A processor cooler is held down by sprung screws at the ends of this part. The datum is the processor's centre; z = 0 is the top of the cooler's base, on which the part lies.

1. The screws stand at (-53, 32.6) and (51.5, 23). Their shanks are 4.2 mm and must slide freely; a 5 mm step above must not pass.
2. Each has a spring, 7.6 mm outside, pressing down on this part with 80 N, and a retaining ring 7 mm across below it.
3. The base covers x = ±35 and y from 21 to 35. Two M3 screws with 5.5 mm heads hold this part to it at (±25, 30.5).
4. The fitter must be able to set the base 3 or 6 mm towards -x, in definite positions, while the sprung screws stay put.
5. Indoor air, no rust.
6. 30,000 a year.

With the base shifted by 6 mm its edge is at x = 29, so the right-hand arm is 22.5 mm long and bends with 80 x 22.5 = 1,800 Nmm. A flat strip of 12 x 1.5 mm would see 400 MPa. S355 steel yields at 355, so the edges are raised to 4 mm; the stress is then at most about 190 MPa, also where a seat is cut out.

The part is a shallow drawn tray in 1.5 mm sheet, trimmed and then pierced so that the drawing cannot distort the holes, and nickel plated. Near each sprung screw the raised edge swings away and leaves a flat seat for the spring. The screw holes are 4.6 mm: the shank slides and the step is stopped.

Each M3 screw has three round seats of 3.4 mm, 3 mm apart. They run together, but the necks are only 1.6 mm wide, so the screw stays in the seat chosen.

The part in CadQuery (millimetres):

```python
"""Rear bracket."""

import cadquery as cq

BOLT_X = 25
BOLT_Y = 30.5
POSTS = [(-53, 32.6), (51.5, 23)]
SHEET, RIM_H, RIM_R = 1.5, 4, 0.8
BRACKET_LEFT, BRACKET_RIGHT, BRACKET_IN, BRACKET_OUT, BRACKET_R = -59, 57.5, 24, 36, 4
FLARE_LEFT, FLARE_RIGHT, EAR = -47, 43, 4.8
POST_HOLE, SEAT_D, OFFSETS = 4.6, 3.4, (0, 3, 6)  # the tower is offset by putting the bracket screws in another seat


def bracket_tray(inset, height):
    """The outside of the drawn tray, or with an inset its inside. The rim swings away from each screw."""
    points = [(BRACKET_LEFT, BRACKET_IN), (FLARE_RIGHT, BRACKET_IN), (FLARE_RIGHT + 4, BRACKET_IN - 7), (FLARE_RIGHT + 4, 4), (BRACKET_RIGHT, 4), (BRACKET_RIGHT, BRACKET_OUT),
              (FLARE_LEFT, BRACKET_OUT), (FLARE_LEFT - 1.5, BRACKET_OUT + 14), (BRACKET_LEFT, BRACKET_OUT + 14)]
    outline = cq.Wire.makePolygon([cq.Vector(x, y, inset) for x, y in points], close=True)
    outline = outline.fillet2D(BRACKET_R, outline.Vertices())
    plan = cq.Workplane("XY", origin=(0, 0, inset)).newObject([outline]).toPending()
    if inset:
        plan = plan.offset2D(-inset)
    return plan.extrude(height - inset).faces("<Z").edges().fillet(RIM_R + SHEET - inset)


def bracket_plan():
    """The line to which the drawn tray is trimmed."""
    (xl, yl), (xr, yr) = POSTS
    return [(BRACKET_LEFT - 1, yr - EAR), (xr + 3, yr - EAR), (BRACKET_RIGHT + 1, yr - EAR + 4), (BRACKET_RIGHT + 1, yl + EAR), (xl - 2, yl + EAR), (BRACKET_LEFT - 1, yl + EAR - 5)]


def offset_slot(x):
    return [(x - step, BOLT_Y) for step in OFFSETS]


def make_rear_bracket():
    trim = cq.Workplane("XY").polyline(bracket_plan()).close().extrude(RIM_H)
    return (
        bracket_tray(0, RIM_H)
        .cut(bracket_tray(SHEET, RIM_H))
        .intersect(trim)
        .copyWorkplane(cq.Workplane("XY", origin=(0, 0, RIM_H)))
        .pushPoints(POSTS)
        .hole(POST_HOLE)
        .pushPoints(offset_slot(-BOLT_X) + offset_slot(BOLT_X))
        .hole(SEAT_D)
    )


result = make_rear_bracket()
```
